Eight disc springs push a flat foil heater, 136 mm square, up against a hotplate, and this part spreads their force over the 3 mm fibre pad behind the heater. From the plate's middle, the springs bear with 20 mm rims and 240 N each at (±52, ±52), (0, ±52) and (±24, 0), round 9 mm bosses that pass through; two more such bosses stand at (44, 0) and (42, 15), and a 26 x 11 mm ceramic block at (-58, 0), its length along y. It works near 400 °C inside a tray 143.8 mm square, with strong magnets turning below that must not be pulled to it. Yearly need: 20,000.

The magnets rule out plain steel, and the heat rules out aluminium, so it is 304 stainless, pierced and blanked in one stroke, which leaves it flat.

The eight springs add up to 1,920 N, or about 0.11 MPa over the heater. To press all of it, the plate matches the heater's 136 mm outline, with 10 mm corners, and stays clear of the tray.

Thickness is settled by bending. Along the two sides at x = ±68 mm the corner springs are 104 mm apart with no other between them at the edge. At 2 mm the sheet is eight times as stiff as at 1 mm, and the soft pad evens out what bending is left.

Holes of 11.5 mm clear the bosses by 1.25 mm all round and still leave each spring's 20 mm rim a wide seat. An oblong window, 27.5 x 12.5 mm, passes the ceramic block with 0.75 mm round it.

CAD program (FreeCAD, mm):

```python
"""Pressure plate."""

import FreeCAD as App
import Part
from FreeCAD import Vector

POST = 52
POSTS = [(sx * POST, sy * POST) for sx in (-1, 1) for sy in (-1, 1)]
EARTH, CLAMP_SCREWS, SENSORS, TERMINAL = (0, POST), [(0, -POST), (-24, 0), (24, 0)], [(44, 0), (42, 15)], (-58, 0)
STUDS = [*POSTS, EARTH]
CLAMPS = [*STUDS, *CLAMP_SCREWS]  # at each a disc spring presses the heater to the plate with 240 N; it isn't magnetic, so the rotor runs under it freely
PLATE_BOSSES = [*CLAMPS, *SENSORS]
MICA_W = 136
MICA_R = 10
BOSS_CLEAR = 11.5
PRESSURE_T = 2
BUSH_HEAD = (26, 11)


def hole(at, length, width=None, turn=90):
    return at, length, width or length, turn


BUSH_WINDOW = hole(TERMINAL, *[v + 1.5 for v in BUSH_HEAD])


def openings(holes, thickness):
    """Round and oblong holes as a list of solids."""
    solids = []
    for at, length, width, turn in holes:
        r = width / 2
        if length > width:
            s = length / 2 - r
            outline = Part.Wire([
                Part.LineSegment(Vector(-s, -r, 0), Vector(s, -r, 0)).toShape(),
                Part.Arc(Vector(s, -r, 0), Vector(s + r, 0, 0), Vector(s, r, 0)).toShape(),
                Part.LineSegment(Vector(s, r, 0), Vector(-s, r, 0)).toShape(),
                Part.Arc(Vector(-s, r, 0), Vector(-s - r, 0, 0), Vector(-s, -r, 0)).toShape(),
            ])
            solid = Part.Face(outline).extrude(Vector(0, 0, thickness))
            solid.rotate(Vector(0, 0, 0), Vector(0, 0, 1), turn)
        else:
            solid = Part.makeCylinder(r, thickness)
        solid.translate(Vector(*at, 0))
        solids.append(solid)
    return solids


def stack_sheet(thickness, *holes):
    sheet = Part.makeBox(MICA_W, MICA_W, thickness, Vector(-MICA_W / 2, -MICA_W / 2, 0))
    corners = [e for e in sheet.Edges if e.BoundBox.ZLength > thickness / 2]
    sheet = sheet.makeFillet(MICA_R, corners)
    return sheet.cut(openings([*[hole(p, BOSS_CLEAR) for p in PLATE_BOSSES], *holes], thickness))


result = stack_sheet(PRESSURE_T, BUSH_WINDOW)
Part.show(result)
```
